Two copper bars share out the battery's current in each end of a drone. This part carries them above an aluminium floor. Datum: the floor, x from the middle, y from the outside of the bay's near wall.

- Bars: 60 x 38 x 4 mm, centred at (0, 31) and (0, 77), with their tops 11.5 mm above the floor, where rigid straps meet them.
- Each bar is held by two 2.9 x 9.5 tapping screws, at x ±8 and 10 mm ahead of its centre.
- M4 terminal screws may poke 2 mm out below each bar, at x ±23 (y -12, 0 and 12 from its centre) and at x -9, 0 and 9 (y -12).
- The floor has tapped M4 holes at (0, 54) and (0, 104), for M4 x 10 button-head screws with heads 2.2 mm high.
- Posts on both sides leave x ±43 free, and the bay's walls leave y 5 to 111 free at the floor.
- 52 V, hot bars, flame class V0, vibration.
- Two per drone, 60,000 a year.

Everything here is about keeping live metal off the floor, 7.5 mm below the bars. I mould a 2.5 mm deck in flame-retardant PA6-GF30 and stand it on two hollow feet, one between the bars and one beyond them. The fixing screws sit down inside the feet on 2.5 mm floors, so their heads end 2.8 mm below the bars.

The bars' own screws are live too. Their bosses are blind, with 1.2 mm of plastic under a hole 6.1 mm deep, and they stop 0.2 mm short of the floor so that only the feet set the height. Holes of 5 mm in the deck clear the tips of the terminal screws, which end 5.5 mm above the floor.

Each foot is 60 mm long, along the bars, so that tightening a terminal doesn't rock the deck sideways. The feet alone would let it rock the other way: the bar at y 31 hangs out past them, and its terminals at y 19 are 28.5 mm out from the nearer one. A hard push there could sink them more than 0.5 mm before the bosses touched the floor. So the deck has a rib under its near edge, 2 mm thick and 60 mm long at y 12. It ends 0.2 mm short of the floor like the bosses, and lets the edge sink no further than that.

The part in CadQuery (millimetres):

```python
"""Bus carrier. It stands on two feet, and its bosses are blind, so that live screws stay clear of the frame, whose floor lies at z = -25.5."""

import cadquery as cq

WALL = 2.5  # deck, and the floors of the feet
CAST = 3  # thickness of the frame's floor
FRAME_HALF = 28.5  # half the frame's height
FLOOR = CAST - FRAME_HALF
BUS_Y, BUS_Z, BUS_T, BUS_PITCH, BUS_X = (31, 77), -14, 4, 12, 23
BUS_SCREWS = [(0, 54), (0, 104)]

BUS_HOLES = [(x, y) for x in (-BUS_X, BUS_X) for y in (-BUS_PITCH, 0, BUS_PITCH)]
BUS_FIXINGS, STRAP_HOLES = [(-8, 10), (8, 10)], [(x, -BUS_PITCH) for x in (-9, 0, 9)]


def on_bars(points):
    return [(x, y + bar) for bar in BUS_Y for x, y in points]


deck = BUS_Z - BUS_T
carrier = (
    cq.Workplane("XY", origin=(0, 0, deck))
    .moveTo(0, 54)
    .rect(66, 90)
    .extrude(-WALL)
    .edges("|Z")
    .fillet(4)
)

# rib under the edge that hangs out past the feet
rib = (
    cq.Workplane("XY", origin=(0, 0, deck - 1))
    .moveTo(0, 12)
    .rect(60, 2)
    .extrude(FLOOR + 0.2 - (deck - 1), taper=1)
)
bosses = (
    cq.Workplane("XY", origin=(0, 0, deck - 1))
    .pushPoints(on_bars(BUS_FIXINGS))
    .circle(7 / 2)
    .extrude(FLOOR + 0.2 - (deck - 1), taper=2)
)
carrier = (
    carrier.union(rib)
    .union(bosses)
    .pushPoints(on_bars(BUS_FIXINGS))
    .circle(2.4 / 2)
    .cutBlind(-6.1, taper=0.7)
)

foot = cq.Sketch().rect(60, 13).vertices().fillet(2).reset()
pocket = cq.Sketch().rect(55, 8.6).vertices().fillet(1).reset()
carrier = (
    carrier.pushPoints(BUS_SCREWS)
    .placeSketch(foot)
    .extrude(FLOOR - deck, taper=2)
    .pushPoints(BUS_SCREWS)
    .placeSketch(pocket)
    .cutBlind(FLOOR + WALL - deck, taper=2)
    .pushPoints(BUS_SCREWS)
    .circle(4.5 / 2)
    .cutBlind(FLOOR - deck)
    .pushPoints(on_bars(BUS_HOLES + STRAP_HOLES))
    .circle(5 / 2)
    .cutBlind(-WALL)
)

result = carrier
```
